- Fixes a bought omni wheel to a hexagon drive coupling on a field rover.
- Datum: the coupling's outer end. It is 12.7 mm across flats, with an M4 thread on its axis.
- Wheel: its inner face is 4 mm outside the datum. It is 10 mm thick, with a centre recess 10.3 mm across and 2.2 deep, a 4.5 mm centre hole, and four holes for M3 on a 21 mm circle.
- The coupling's set screws, 24 mm inside the datum, must stay within reach; keep everything within 20 mm.
- Torque 0.8 N m, both ways; mud and water.
- Forty a year, with no mould.

A blind hexagon socket is slow to cut and easy to print, and forty a year don't pay for a mould. Sintered PA12 is tough and stands the wet.

The hub is a plain drum, 28 mm across and 16 long. Its socket is 13 mm across flats and 12 deep, giving 0.3 mm of play on the coupling, with a lead-in at the mouth. The 4 mm floor that remains is what the M4 centre screw clamps against the coupling's end.

A 10 mm pilot, 2 mm high, centres the wheel in its recess, so the bolts needn't. Four 3.4 mm holes run right through for M3 bolts with nuts at the back. The drum leaves 1.8 mm of wall outside them.

The drum ends 12 mm inside the datum, its 4 mm lock nuts 16 mm and the ends of the M3 x 30 bolts 17 mm, which leaves the set screws free.

The part in build123d (millimetres):

```python
"""Wheel hub. z = 0 is its inner face, 12 mm inside the coupling's outer end, and z runs outward to the wheel.

HUB_Z and COUPLING_END are both measured from the feet of the drive motor, further in.
"""

from build123d import *

M3_CLEAR = 3.4
M4_CLEAR = 4.5
LEAD_IN = 0.5
COUPLING_END = 38
SOCKET_AF = 13
HUB_D, HUB_Z, HUB_L, HUB_PCD = 28, 26, 16, 21
HUB_PILOT_D = 10
HUB_PILOT_L = 2
LOW = (Align.CENTER, Align.CENTER, Align.MIN)


def hex_socket(deep):
    """The coupling's seat, from z = 0 upward, with its lead-in."""
    with BuildPart() as socket:
        with BuildSketch():
            RegularPolygon(SOCKET_AF / 2, 6, major_radius=False, rotation=30)
        extrude(amount=deep)
        with BuildSketch():
            RegularPolygon(SOCKET_AF / 2 + LEAD_IN, 6, major_radius=False, rotation=30)
        extrude(amount=LEAD_IN, taper=45)
    return socket.part


with BuildPart() as hub:
    Cylinder(HUB_D / 2, HUB_L, align=LOW)
    chamfer(hub.edges().filter_by(GeomType.CIRCLE), LEAD_IN)
    with Locations((0, 0, HUB_L)):
        Cylinder(HUB_PILOT_D / 2, HUB_PILOT_L, align=LOW)
    chamfer(hub.edges().group_by(Axis.Z)[-1], LEAD_IN)
    add(hex_socket(COUPLING_END - HUB_Z), mode=Mode.SUBTRACT)
    Hole(M4_CLEAR / 2)
    with PolarLocations(HUB_PCD / 2, 4, start_angle=45):
        Hole(M3_CLEAR / 2)

result = hub.part
```
